- Needed: a carrier that holds two live charging bars on the nose of a driverless truck and insulates them from its steel body.
- The bars are copper, 184 x 17 mm, and lie level, one above the other, 26 mm apart between centres. They carry 48 V and 40 A.
- Each bar is held from behind by two M6 screws, 150 mm apart, one of which also clamps its cable lug. That clamp must not slacken with time.
- Behind is a steel box with a face of 236 x 68 mm, an opening of 186 x 44 mm for the terminals, and M4 threads on 208 x 32 mm, all about the same centre.
- Sprung shoes at the dock press on each bar with 100 N and wipe along it.
- Make 300 a year.

Plastic insulates, but it creeps under a screw, and a slack terminal heats up. So the plate keeps out of the clamp: its four terminal holes are 10.4 mm wide and take brass sleeves of 10 mm, which are longer than the plate is thick. The screws squeeze bar, sleeve and lug, metal on metal. Stock acetal sheet of 8 mm runs some tenths over, so with sleeves of 8 mm the plastic would take the clamp first. The sheet is therefore planed to between 7.7 and 7.9 mm, and the sleeves' designer is asked for a length of 8 to 8.1 mm. That leaves the bars 0.1 to 0.4 mm of play on the plate, and the shoes press them against it.

The plate is 7.8 mm acetal, which is tough and takes up little water. It is 234 x 64 mm, 1 and 2 mm inside the box's edges, with 4 mm corner radii. The bars leave 9 mm of plastic between them and 10.5 mm to the upper and lower edges.

Four plain 4.5 mm holes take the M4 screws. Their heads stay about 8 mm from the ends of the bars.

It is a flat outline with round holes, so it is laser-cut from the planed sheet in one pass; a mould would not pay at 300 a year.

The model, in OpenSCAD:

```openscad
// Charge plate, lying on its back: x runs along the bars, y points up on the truck, and z = 0 is the face on the box.

$fn = 96;

CLEAR_M4 = 4.5;  // clearance hole
SIDES = [-1, 1];  // signs that set holes on either side of the centre
CHARGE_W = 236;
CHARGE_H = 68;
CHARGE_PLATE_T = 7.8;  // sheet planed to 7.7 to 7.9, so that the sleeves, 8 long or more, stand proud of it
CONTACT_PITCH = 26;
CONTACT_SCREWS = 150;
CHARGE_SCREWS = [208, 32];
SLEEVE_D = 10;  // brass sleeves take the terminals' clamp through the plastic plate

module grid(a, b) {
    for (i = SIDES, j = SIDES)
        translate([i * a / 2, j * b / 2])
            children();
}

linear_extrude(CHARGE_PLATE_T)
    difference() {
        offset(r = 4)
            square([CHARGE_W - 2 - 2 * 4, CHARGE_H - 4 - 2 * 4], center = true);
        grid(CONTACT_SCREWS, CONTACT_PITCH)
            circle(d = SLEEVE_D + 0.4);
        grid(CHARGE_SCREWS[0], CHARGE_SCREWS[1])
            circle(d = CLEAR_M4);
    }
```
